- Setting: inside a welded aluminium box arm that carries a trencher's wheel, just outboard of the arm's hinge joint.
- Job: keep the arm's two 8 mm side walls from being pulled apart by gussets welded to their outer faces.
- Datum: the arm's mid-height at the root. The gussets act at 33 mm above and below it, on both sides, each pulling outward with about 8.5 kN.
- Space at this station: 134 mm between the walls, from 66 mm above the datum to 75 mm below. The box has weld beads in its corners.
- Two 14 mm hoses pass through, 15 mm to each side of the middle and 19 mm below the datum. They move when the arm folds and may not chafe.
- Water and air must get past.
- Eight a year; welded in before the arm's end is closed.

The pulls on the two walls are opposite, so a thin plate in tension balances them. I use 4 mm 5083, welded all round.

The plate fills the box, 134 x 141 mm. One slot of 110 x 80 mm lets both hoses through with more than 15 mm to spare, so they need no grommet here. Its ends are round. Above and below it, bands 30 mm high run from wall to wall, close to the gussets' levels. Each carries 8,500 / (30 × 4) = 71 MPa on average, against the 125 that 5083 keeps at a weld; the peak beside the slot is to be tested.

The four corners are cut off by 12 mm. That clears the box's own weld beads, and lets water drain along the floor and air escape under the top.

It is laser-cut and tumbled, because hoses are drawn through it.

The part in build123d (millimetres):

```python
"""Far bulkhead."""

import math
from dataclasses import dataclass
from build123d import *

PLATE = 8
THICK = 12
COPE = 0.1
PIPE_X = 610
ROOT_Z, TIP_Z = 387, 275
ARM_W, ROOT_H, TIP_H = 150, 160, 95
KNUCKLE_V = 102
BULKHEAD_AT, BULKHEAD_T, BULKHEAD_SLOT, BULKHEAD_SNIPE = 47, 4, (110, 80), 12  # inside each arm, behind the gussets' toes
TIP_T = 10
TYRE_D = 510
TREAD_R = 500
CAN_FROM = -145
X = Vector(1, 0, 0)
Z = Vector(0, 0, 1)


def sin(degrees):
    return math.sin(math.radians(degrees))


def cos(degrees):
    return math.cos(math.radians(degrees))


def tan(degrees):
    return math.tan(math.radians(degrees))


def at(origin, z=Z, x=None):
    """A place by its origin and the ways of its z and x."""
    return Location(Plane(origin, x_dir=x, z_dir=z))


def point(place, x=0, y=0, z=0):
    return (place * Pos(x, y, z)).position


def way(place, x=0, y=0, z=0):
    return point(place, x, y, z) - place.position


def reach(place, stop, y, z):
    """How far along its x a line of place runs until it meets the plane stop."""
    normal = way(stop, z=1)
    return (stop.position - point(place, 0, y, z)).dot(normal) / way(place, x=1).dot(normal)


@dataclass(frozen=True)
class Arm:
    """A right-hand arm."""

    root_at: tuple
    sweep: float
    wheel_at: tuple
    camber: float
    first_hole: float
    hole_pitch: float
    holes: tuple
    slab_at: float
    hinge_side: int

    @property
    def root(self):
        return Location((*self.root_at, ROOT_Z), (0, 0, -self.sweep))

    @property
    def wheel(self):
        height = TREAD_R - (TREAD_R - TYRE_D / 2) * cos(self.camber)
        return at((*self.wheel_at, height), (cos(self.camber), 0, sin(self.camber)), (-sin(self.camber), 0, cos(self.camber)))

    @property
    def tip(self):
        return self.wheel * Pos(0, 0, CAN_FROM - TIP_T)

    def slope(self, level):
        """Fall of the top (1), the middle (0) or the underside (-1), in degrees."""
        run = reach(self.root, self.tip, 0, TIP_Z - ROOT_Z) - THICK
        return math.degrees(math.atan2(ROOT_Z - TIP_Z + level * (ROOT_H - TIP_H) / 2, run))

    def face(self, level):
        return self.root * Pos(THICK, 0, level * ROOT_H / 2) * Rot(0, self.slope(level), 0)

    @property
    def ballast(self):
        return self.face(1) * Pos(self.slab_at, 0, 0)

    def from_tip(self, back):
        """A place on the underside's plate."""
        return Pos(round(reach(self.face(-1), self.tip, 0, 0)) - back, 0)

    @property
    def pins(self):
        """The hinge, then the lock."""
        return [self.root * Pos(0, side * KNUCKLE_V, 0) * Rot(0, 0, 90 - 90 * side) for side in (self.hinge_side, -self.hinge_side)]

    def gussets(self, toward, level):
        """Those of the arm (1) or of its bracket (-1): two at the hinge, then two at the lock."""
        hands = (self.hinge_side, -self.hinge_side)
        return [self.root * at((0, side * KNUCKLE_V, z), Z * side * toward, X * toward) for side in hands for z in (level, -level)]

    def pipe_at(self, y):
        return (PIPE_X - self.root_at[0] - y * sin(self.sweep)) / cos(self.sweep)


FAR = Arm(root_at=(1057, 3100), sweep=0, wheel_at=(2200, 3100), camber=0, first_hole=93, hole_pitch=167, holes=(72, 72, 70, 70, 66, 48), slab_at=680, hinge_side=-1)
arm = FAR

top, floor = (level * (ROOT_H / 2 - PLATE / cos(arm.slope(level))) - (x - THICK) * tan(arm.slope(level))
              for level, x in ((1, BULKHEAD_AT + BULKHEAD_T), (-1, BULKHEAD_AT)))
with BuildPart() as part:
    with BuildSketch() as plan:
        with Locations((0, (top + floor) / 2)):
            Rectangle(ARM_W - 2 * PLATE, top - floor - 2 * COPE)
            chamfer(plan.vertices(), BULKHEAD_SNIPE)
            SlotOverall(*BULKHEAD_SLOT, mode=Mode.SUBTRACT)
    extrude(amount=BULKHEAD_T)

result = part.part
```
